- A trim piece that makes the fixed ankle of a toy robot look like a round joint. One sits on each side of each foot.
- Datum: the ankle's axis, on the flat floor of a round seat in the foot's shell. Along its lower edge the seat is sunk some 2 mm, in a recess 29.6 mm in diameter. Most of it stands proud of the shell, by up to some 4 mm, on a boss 28.2 mm in diameter.
- The floor has two holes of 3 mm, 8.5 mm to either side of the axis, through bosses 2.8 mm deep. Behind them the shell is open until the foot is closed.
- Room: the inner seats of the two feet face each other, 24 mm apart, so the part may stand out by 10 mm at most.
- Loads: knocks and drops from 850 mm, and children's fingernails. It must not come off.
- Number needed: 800,000 a year.

Looks and a firm hold are all that is asked, so the disc is a thin ABS cap, injection moulded in a simple two-part mould.

- **Outline:** 28.6 mm in diameter, which leaves 0.5 mm to the recess's wall. Where the seat stands proud, the disc's edge overhangs it by 0.2 mm, less than a nail's thickness. It stands 4.1 mm high at its crowned centre, so facing discs stay well apart. The rim slopes inward and offers a fingernail or a table edge little to catch.
- **Joint look:** a ring groove, 0.7 mm deep, sets off a hub of about 13 mm. Two lines cross the sloping rim, 0.9 mm wide at its foot and 1.2 mm at its top.
- **Hollow back:** it leaves walls of about 1.7 mm, so the face doesn't sink. Over the two pegs it would if they were solid, as they are 2.9 mm thick at the root. So each peg has a 1.5 mm core from its tip up to the face's wall. That leaves 0.8 mm around the core at the root, under half the thickness of the face.
- **Hold:** two pegs of 2.84 mm pass through the shell and are formed by heat into heads of 4.4 mm. That needs no screws or glue, and two pegs keep the lines at their angle. The hot stamp has a pin that keeps the core open, so 0.5 mm more length than a solid peg's fills the head. The core leaves 4.7 mm² of each peg, which at some 40 MPa for ABS holds about 190 N.

One shape serves all four places.

The part in CadQuery (millimetres):

```python
"""Ankle disc, as fitted: the heads of its pegs are formed.

w rises from the seat's floor, where the disc's flat back lies.
"""

import math
import cadquery as cq

WALL = 1.5
PIN_DRAFT = 0.5
RELIEF = 0.65
PEG_D, SOCKET_L, PEG_HEAD_D, PEG_HEAD_H = 3, 2.8, 4.4, 0.8  # pegs of the trim pieces, heat-staked inside the shell
PEG_CORE_D = 1.5  # thins the pegs' roots, so that the face doesn't sink over them
ANKLE_D = 28.6
ANKLE_SEAT = 23.5
ANKLE_FACE = 27.3
ANKLE_HUB_D = 13.6
GROOVE = 0.9
ANKLE_PEGS = 8.5


def tan(degrees):
    return math.tan(math.radians(degrees))


def spun(profile):
    """A profile of (radius, w) revolved about an upright axis."""
    return cq.Workplane("XZ").polyline(profile).close().revolve(360, (0, 0), (0, 1))


r, hub, high = ANKLE_D / 2, ANKLE_HUB_D / 2, ANKLE_FACE - ANKLE_SEAT
ceiling = high - WALL - 0.2

# The face, with the rim of its hub rounded
disc = spun([
    (0, 0), (r + 0.025, 0), (r, 1), (r - 3.5, high), (hub + 0.6, high),
    (hub + 0.4, high - 0.7), (hub - 0.4, high - 0.7), (hub - 1, high), (0, high + 0.3),
]).edges(cq.selectors.RadiusNthSelector(0)).fillet(1)

# Two grooves, which widen upward and follow the face at an even depth
length, depth = r + 1 - hub, 8 - 0.6
spread = 2 * depth * tan(3)
groove = (
    cq.Workplane("XY", origin=(hub + length / 2, 0, 0.6))
    .rect(length, GROOVE)
    .workplane(offset=depth)
    .rect(length + spread, GROOVE + spread)
    .loft(ruled=True)
    .cut(spun([(0, 0), (r - 0.3, 0), (r - 0.3, 0.7), (r - 3.7, high - RELIEF), (0, high - RELIEF)]))
)
disc = disc.cut(groove).cut(groove.rotate((0, 0, 0), (0, 0, 1), 180))

# The hollow back
disc = disc.cut(spun([(0, -1), (r - 1.6, -1), (r - 1.7, 0.4), (r - 4, ceiling), (0, ceiling)]))

# The pegs, rooted in the face's wall
peg_r, end, root = PEG_D / 2 - 0.08, -SOCKET_L - 0.02, ceiling + 0.5
root_r = peg_r + 0.12 * (root - end) / (8 - end)
peg = spun([
    (0, end - PEG_HEAD_H), (PEG_HEAD_D / 2, end - PEG_HEAD_H), (PEG_HEAD_D / 2, end),
    (peg_r, end), (root_r, root), (0, root),
])

# The pegs' cores, from past their tips up to the face's wall
core_start = -SOCKET_L - 3
core_tip_r = PEG_CORE_D / 2 - (ceiling - core_start) * tan(PIN_DRAFT)
core = spun([(0, core_start), (PEG_CORE_D / 2, core_start), (core_tip_r, ceiling), (0, ceiling)])

for v in (ANKLE_PEGS, -ANKLE_PEGS):
    disc = disc.union(peg.translate((0, v, 0))).cut(core.translate((0, v, 0)))

result = disc
```
